With its door open, a switch must refuse to be switched on. A door plunger and this plate on the handle's shaft see to that. Seen from the front, on is 90 degrees anticlockwise. Depths are behind the front panel.

- Shaft: 20 mm, flats 13 mm apart and level at off. A cam ends at 22 mm depth.
- Plunger: 10 mm rod, 56 mm right of the axis and 56 mm below. Its collar, 18 mm across and 8 mm long, starts at 36 mm with the door shut and 28 mm with it open.
- The handle must stop before 26 degrees, where the main spring is picked up.
- If the door is opened with a tool while on, switching off must stay possible.
- Load: 300 N on a 272 mm arm.
- The plate also carries a 14 mm spring post, tapped M8, on its rear face: 24 mm from the axis, 35 degrees above the left-hand horizontal at off. Force 200 N.
- Top panel: 28 mm above the axis.
- 1,500 a year.

The plate is a sector that passes the plunger's rod but not its collar. Its 73.5 mm radius clears the rod by 0.7 mm and overlaps the collar by 3.3 mm. At off, its leading edge is 27 degrees short of the plunger's centre. The collar takes up 5 of those, so the handle stops at about 22 degrees, before the main spring.

The sector spans 69 degrees. At full on it still overlaps the collar by the full 3.3 mm, so a door opened with a tool only rests the collar against the plate, and the handle can go back. The leading edge is then 23 mm above the axis, under the 28 mm panel.

I laser-cut it from 12 mm S355 and zinc plate it. The stop load is 300 N × 0.272 m = 82 N m. On the shaft's flats that is about 82,000 / 10 / (7.6 × 12) = 90 MPa on average and twice that at the edges. The rear face, at 34 mm, clears the shut door's collar by 2 mm.

A 19 mm wide lug carries the spring post, in a drilled 8.4 mm hole.

The part in CadQuery (millimetres):

```python
"""Lock plate, at off and seen from the front.

The origin is on the shaft's axis, in the plate's rear face (34 mm deep); y points up and z forward, to the front panel."""

from math import cos, hypot, radians, sin
import cadquery as cq

M8_CLOSE = 8.4
SHAFT_X, SHAFT_Z, SHAFT_D, THROW = 299, 503, 20, 90
FLATS = 13
PLUNGER_X = 355
PLUNGER_Z = 447
PLUNGER_D = 10
LOCK_T = 12
TOGGLE_R = 24
TOGGLE_ANGLE = 190


def polar(radius, angle):
    return (radius * cos(radians(angle)), radius * sin(radians(angle)))


PIN_ANGLE = TOGGLE_ANGLE - THROW / 2
TOGGLE_PIN = polar(TOGGLE_R, PIN_ANGLE)


def double_d(d, flats, depth):
    flat_bar = cq.Workplane("XY").rect(2 * d, flats).extrude(depth)
    return cq.Workplane("XY").circle(d / 2).extrude(depth).intersect(flat_bar)


rim = hypot(PLUNGER_X - SHAFT_X, PLUNGER_Z - SHAFT_Z) - PLUNGER_D / 2 - 0.7

sector = (
    cq.Workplane("XY")
    .moveTo(*polar(rim, -141))
    .threePointArc(polar(rim, -141 + 69 / 2), polar(rim, -141 + 69))
    .lineTo(*polar(18, -50))
    .lineTo(*polar(18, -163))
    .close()
    .extrude(LOCK_T)
)
hub = cq.Workplane("XY").circle(22).extrude(LOCK_T)
toggle_arm = (
    cq.Workplane("XY")
    .center(*polar(TOGGLE_R / 2, PIN_ANGLE))
    .slot2D(TOGGLE_R + 19, 19, PIN_ANGLE)
    .extrude(LOCK_T)
)

plate = (
    sector.union(hub)
    .union(toggle_arm)
    .cut(double_d(SHAFT_D + 0.3, FLATS + 0.3, LOCK_T))
    .cut(cq.Workplane("XY").center(*TOGGLE_PIN).circle(M8_CLOSE / 2).extrude(LOCK_T))
)

result = plate
```
